- Keeps loose electric leads off a turning shaft, its gears and a nearby chain, inside a closed crawler body.
- Datum: the shaft's axis (x forward, z up) and the body's middle plane (y).
- Shaft: 15 mm across, with bearing bosses from y = −60.
- Gear on the shaft: 30 mm across, y = 3 to 12, then a 20 mm hub to y = 24.
- Second gear: 54 mm across, same width, axis at x = 31.5, z = −23. Its bush has a flange 16 mm across, y = 12 to 14.8.
- Chain sprocket hub begins at y = 37.3.
- Floor at z = −18, lid at z = 20, hollowed to z = 25 over x = −27.5 to 21.5 and y = −58 to 58, rear wall at x = −28.5.
- Hanging from the lid: switch tags over the shaft, y = −44.4 to −37.6, down to z = 10.7; a second switch's case, x = −13 to 0, y = −13.4 to −0.6, down to z = 14.7, and its tags, x = −11.6 to −6.1, y = −10.4 to −3.6, down to z = 10.7; a potentiometer, x = −20.8 to −4.2, y = 14.7 to 31.3, down to z = 15.7.
- Circuit board edge at x = 12.5, from y = −59 to −19.
- Two posts for fixing, tops at z = −12: x = 48.5 and −19.5, both at y = 21.
- Leads rest on it. Greasy, up to 6 rpm. 150 a year.

The guard has to follow a shaft, a hub and two gears of different sizes in little height. The top of the smaller gear is 10 mm under the hollow of the lid, and leads must pass between. I make it a close hood: 1 mm of air round everything that turns, then a 1.5 mm wall. Its crown comes to z = 17.5 and leaves 7.5 mm there.

Over the shaft the hood narrows to 20 mm, which passes the circuit board with 2.5 mm to spare. Its crown there, at z = 10, stays 0.7 mm under the first switch's tags, so leads must cross clear of both switches. The tops are round across, but square edges at the steps, the open end and the flat wall would chafe the leads, so I round these outer edges by 0.5 mm. The valley between the two gears is rounded by 2 mm, so that the round runs on from one to the other.

A flat wall at y = 33.5 to 35 stands toward the chain and stays 2.3 mm clear of the sprocket hub. Its top at z = 19 is 1 mm under the lid, too little for the thinnest lead, which is 1.3 mm thick. Under the hollow of the lid that height would leave 6 mm, enough for a lead to slip over to the chain, so from x = −26 to 18 the wall rises to z = 24 and leaves 1 mm there too.

The lid is lowered 2 mm behind its place and slid forward, and the raised part has to clear it. That leaves a slot at each end of the hollow, 1.5 mm wide at the rear and 3.5 mm at the front, which a single lead could still enter. The nearest leads are the potentiometer's three, so I ask the wiring's designer for a sleeve round them, 4 mm across, up to its tags: it is too thick for either slot.

Two tabs, 2 mm thick, take M3 screws on the posts.

These stepped hollows would need a costly mould. At 150 a year I print the hood in PA12 powder, which needs no tool and no supports inside.

The model, in CadQuery:

```python
"""Rear drive guard. A hood over the rear cross shaft and its gears, with a wall toward the long chain; the leads lie on top of it.

Drawn in its place in the crawler: x = 0 is the body's middle and z = 0 the steel it drives on, so the shaft's axis lies at x = -92.5, z = 106.
The idler is the second gear; its place is worked out for the front drive and turned half round."""

import math
import cadquery as cq

CLEAR = {3: 3.4, 4: 4.5, 5: 5.5, 6: 6.6}  # clearance holes, medium
END_PLAY = 0.2
WHEEL_D, AXLE_X = 80, 87
AXLE_Z = WHEEL_D / 2
LEDGE_L = 242
SHAFT_X, SHAFT_Z = 92.5, 106  # cross shafts
SEAM_REAR = -46
SHAFT_D = 15
GEAR_M = 1.5
GEAR_FACE = 9
GEAR_Y = -7.5
DRIVE_TEETH = 18
IDLER_TEETH = 34
AXLE_TEETH = 33
DRIVE_HUB = (20, 12)
IDLER_SHAFT_D = 10
IDLER_CHEEKS = (15, 9)
IDLER_FLANGE_T = (IDLER_CHEEKS[0] - GEAR_FACE) / 2 - END_PLAY
IDLER_BUSH_CLOSURE = 0.03  # the thin bush is bored over size, as ISO 4379 bushes are, and closes when it is pressed into its gear
IDLER_BUSH = (IDLER_SHAFT_D + IDLER_BUSH_CLOSURE, 13, GEAR_FACE + IDLER_FLANGE_T, 16, IDLER_FLANGE_T)  # bore, seat and its length, flange and its thickness
HOOD_T, HOOD_GAP, HOOD_Z, HOOD_TOP, HOOD_Y, HOOD_END_Y, HOOD_FOOT = 1.5, 1, 89, 125, 59, 35, (9, 2)  # the guards that keep the leads from shafts and gears
HOOD_RISE = (-118.5, -74.5, 130)  # from where to where the flat wall rises into the lid's hollow, and its top there
HOOD_EDGE, HOOD_VALLEY, HOOD_CORNER = 0.5, 2, 0.6  # rounds of the outer edges, of the valley between the gears, and of the flat wall's corners
HOOD_SCREWS = [(-44, 21), (-112, 21)]
BOARD_AT = (-40, -39, 94)


def polar(r, degrees):
    return r * math.cos(math.radians(degrees)), r * math.sin(math.radians(degrees))


def heading(a, b):
    return math.degrees(math.atan2(b[1] - a[1], b[0] - a[0]))


def beside(centre, r, degrees):
    return tuple(c + step for c, step in zip(centre, polar(r, degrees)))


def apex(a, from_a, b, from_b):
    """The point at those distances from a and b, on the left of the way from a to b."""
    apart = math.dist(a, b)
    return beside(a, from_a, heading(a, b) + math.degrees(math.acos((from_a ** 2 + apart ** 2 - from_b ** 2) / (2 * from_a * apart))))


IDLER_X, IDLER_Z = apex((AXLE_X, AXLE_Z), GEAR_M * (AXLE_TEETH + IDLER_TEETH) / 2, (SHAFT_X, SHAFT_Z), GEAR_M * (DRIVE_TEETH + IDLER_TEETH) / 2)


def about_idler(r, y0, y1):
    """A drum on the front idler's axis, between two distances from the middle of its teeth."""
    return cq.Workplane("XZ", origin=(IDLER_X, GEAR_Y + y0, IDLER_Z)).circle(r).extrude(y0 - y1)


def guard_foot(screw, root):
    """A tab on a post, from its screw to the guard's wall at root."""
    width, thickness = HOOD_FOOT
    plane = cq.Plane(origin=(*screw, BOARD_AT[2]), xDir=(*polar(1, heading(screw, root)), 0), normal=(0, 0, 1))
    return (
        cq.Workplane(plane).circle(width / 2).extrude(thickness)
        .union(cq.Workplane(plane).box(math.dist(screw, root), width, thickness, centered=(False, True, False)))
        .cut(cq.Workplane(plane).circle(CLEAR[3] / 2).extrude(thickness))
    )


def rear_drive_room(over):
    """The rear cross shaft and its gears, grown by over and carried down to the floor."""
    near, far = -GEAR_Y - GEAR_FACE / 2 - over, -GEAR_Y + GEAR_FACE / 2 + over

    def tip(teeth):
        return GEAR_M * (teeth + 2)

    def slot(y0, y1, x, z, d):
        width = d + 2 * over
        return cq.Workplane("XZ", origin=(-x, y0, z / 2)).slot2D(z + width, width, 90).extrude(y0 - y1)

    gears = (
        slot(near, far, SHAFT_X, SHAFT_Z, tip(DRIVE_TEETH))
        .union(slot(near, far, IDLER_X, IDLER_Z, tip(IDLER_TEETH)))
        # the valley between the two gears
        .edges("|Y")
        .filter(lambda e: 1 - SHAFT_X < e.Center().x < -1 - IDLER_X and e.Center().z > HOOD_Z)
        .fillet(HOOD_VALLEY)
    )
    above = cq.Workplane("XY", origin=(0, 0, HOOD_Z)).box(300, 300, 100, centered=(True, True, False))
    return (
        slot(-HOOD_Y, HOOD_END_Y, SHAFT_X, SHAFT_Z, SHAFT_D)
        .union(slot(near, far + DRIVE_HUB[1], SHAFT_X, SHAFT_Z, DRIVE_HUB[0]))
        .union(gears)
        .intersect(above)
    )


def chain_wall():
    """The flat wall toward the long chain. It rises into the lid's hollow, and its edges are rounded for the leads."""
    rear, (x0, x1, top) = HOOD_GAP - LEDGE_L / 2, HOOD_RISE
    return (
        cq.Workplane("XZ", origin=(0, HOOD_END_Y, 0))
        .polyline([(rear, HOOD_Z), (SEAM_REAR, HOOD_Z), (SEAM_REAR, HOOD_TOP), (x1, HOOD_TOP), (x1, top), (x0, top), (x0, HOOD_TOP), (rear, HOOD_TOP)])
        .close()
        .extrude(HOOD_T)
        .edges("|Y").edges("not <Z").fillet(HOOD_CORNER)
        .edges("|X").edges(">Z").fillet(HOOD_EDGE)  # the round runs on from the top down to both ends
    )


hood = rear_drive_room(HOOD_GAP + HOOD_T)
# The open end and the steps: from the top arc of each, the round runs on down both sides
rims = [hood.edges("%CIRCLE").edges(f">>Y[{i}]").edges(">Z").val() for i in range(4)]
hood = hood.newObject(rims).fillet(HOOD_EDGE)
hood = (
    hood.union(chain_wall())
    .union(guard_foot(HOOD_SCREWS[0], (HOOD_SCREWS[0][0], -GEAR_Y)))
    .union(guard_foot(HOOD_SCREWS[1], (-SHAFT_X, HOOD_SCREWS[1][1])))
    .cut(rear_drive_room(HOOD_GAP))
    .cut(about_idler(IDLER_BUSH[3] / 2 + HOOD_GAP, -GEAR_FACE, GEAR_FACE).rotate((0, 0, 0), (0, 0, 1), 180))
)

result = hood
```
